- Keeps a battery dry at 1.0 MPa outside pressure; 300 a year.
- Contents, end to end: a plug 21 mm long at each end, a battery 74 mm in diameter and 166 mm long, and 72 mm of soft pads.
- Each plug has a body of 75.8 mm diameter with two O-rings of 2 mm cord, 11.5 and 16.5 mm from the tube's end face. In their grooves the free rings stand 76.8 mm across; they need a 76 mm bore to seal.
- For the last 6.5 mm before the end face the plug is 77 mm across. There two M3 screws, opposite each other and 4.5 mm from the end face, stop it from sliding out.
- Two collars of 80 mm bore and 12 mm width hold the tube, 110 and 170 mm from one end.
- One plug is drawn at every battery change, in salt water and grit.

The contents add up to 21 + 21 + 166 + 72 = 280 mm, which is the length. Drawn 6061 tube, 80 mm outside with a 2.5 mm wall, fits the collars as it comes, so only the ends are machined, and then it is anodised.

The hoop stress is 40 / 2.5 = 16 MPa, and 20 MPa where the seats leave 2 mm. Even as an endless tube it would buckle only at 2 x 69,000 / 0.89 x (2.5/77.5)³ = 5.2 MPa.

Frequent opening shapes the ends. An O-ring dragged over a screw hole is soon cut, so the first 7 mm of each mouth are opened to 77.2 mm, and the rings pass the two holes without touching. A lead-in of 18° then squeezes them gently into the 76 mm seat. The holes lie outside the seals, so the screws need none of their own.

CAD program (OpenSCAD, mm):

```openscad
// Battery tube.

$fn = 192;

MOUTH = 7;
MOUTH_STEP = 0.6;
LOCK_Z = 4.5;
PACK_R = 40;
PACK_BORE_R = 37.5;
PACK_SEAT_R = 38;
PACK_LENGTH = 280;
PACK_SPIGOT = 21;
CLEAR_3 = 3.4;  // clearance hole for M3
eps = 0.01;

function both_ends(points, length) = concat(
    points,
    [for (i = [len(points) - 1 : -1 : 0]) [points[i][0], length - points[i][1]]]
);

// From the end face inward: the mouth, in which the O-rings pass the screw holes untouched, the lead-in, the seat.
function sealing_mouth(seat_r, spigot, bore_r) = [
    [seat_r + MOUTH_STEP + 0.2, 0],
    [seat_r + MOUTH_STEP, 0.4],
    [seat_r + MOUTH_STEP, MOUTH],
    [seat_r, MOUTH + 1.8],
    [seat_r, spigot + 1],
    [bore_r, spigot + 3]
];

module lock_holes(r, levels) {
    for (z = levels, s = [1, -1])
        translate([s * r, 0, z])
            rotate([0, -s * 90, 0])
                translate([0, 0, -eps])
                    cylinder(d = CLEAR_3, h = 4 + eps);
}

module tube_holes(r, length) {
    lock_holes(r, [LOCK_Z, length - LOCK_Z]);
}

PACK_TUBE_BORE = sealing_mouth(PACK_SEAT_R, PACK_SPIGOT, PACK_BORE_R);

difference() {
    rotate_extrude()
        polygon(concat(
            both_ends(PACK_TUBE_BORE, PACK_LENGTH),
            [[PACK_R, PACK_LENGTH], [PACK_R, 0]]
        ));
    tube_holes(PACK_R, PACK_LENGTH);
}
```
